Each pair of wheels on a 48 kg robot hangs on a flat steel leaf, 66 mm wide, 4 thick and 304 long, that runs across under the chassis and acts as the spring. This part sits between leaf and chassis at the middle and decides where the leaf is free to bend. From the leaf's centre, the wheels push up at 176 mm to either side, and stiff bearing blocks hold the leaf from 124 mm outwards. Four M6 bolts pass through at 25 mm along the robot and 30 mm across. The chassis lies 6 mm above the leaf. Each wheel should feel a spring of 70 to 100 N/mm and may push with 380 N over a bump. Two per robot makes 40 a year.

The thickness is set by the 6 mm gap and the width by the leaf's 66 mm. The length is the real choice, because it sets the free length of the spring.

At 80 mm long, the clamp ends 40 mm from the centre and leaves 84 mm of leaf free before the bearing block. With the wheel at 176 mm that gives (136³ − 52³) / 3 = 792,000 mm³ over an EI of 74 million N·mm², or about 93 N/mm. A real clamp yields a little, so the wheel will feel somewhat less, still inside the range.

Over a bump the leaf pries on the saddle's ends. 380 N × 136 mm, over the 10 mm from bolts to edge, gives 5.2 kN, and with the wheel's own 380 N some 5.5 kN on each end. Even on a strip only 2 mm wide that is 5,550 / (66 × 2) = 42 MPa, far under the 240 MPa or so at which 6061-T6 yields, so this aluminium is strong enough and lighter than steel. The part is laser-cut from 6 mm plate and tumbled, since a burr would keep the leaf from lying flat. Four 6.6 mm holes pass the bolts, and the corners have a 4 mm radius.

CAD program (build123d, mm):

```python
"""Axle saddle. x runs along the robot and y across it, from the leaf's centre; z = 0 is the floor, 79 mm below the saddle's lower face."""

from build123d import *

SIDES = (1, -1)  # left, right
wheel_d = 100
axle_z = wheel_d / 2
block_w = 50
chassis_z = 85
block_top_z = axle_z + block_w / 2
leaf_w = 66
leaf_t = 4
saddle_y = 40
saddle_bolt = (25, 30)
saddle_z = block_top_z + leaf_t
CLEAR = {2: 2.4, 2.5: 2.9, 3: 3.4, 4: 4.5, 5: 5.5, 6: 6.6, 8: 9}
saddle_bolts = [(u * saddle_bolt[0], v * saddle_bolt[1]) for u in SIDES for v in SIDES]

with BuildPart() as p:
    with BuildSketch(Plane.XY.offset(saddle_z)):
        RectangleRounded(leaf_w, 2 * saddle_y, 4)
        with Locations(saddle_bolts):
            Circle(CLEAR[6] / 2, mode=Mode.SUBTRACT)
    extrude(amount=chassis_z - saddle_z)

result = p.part
```
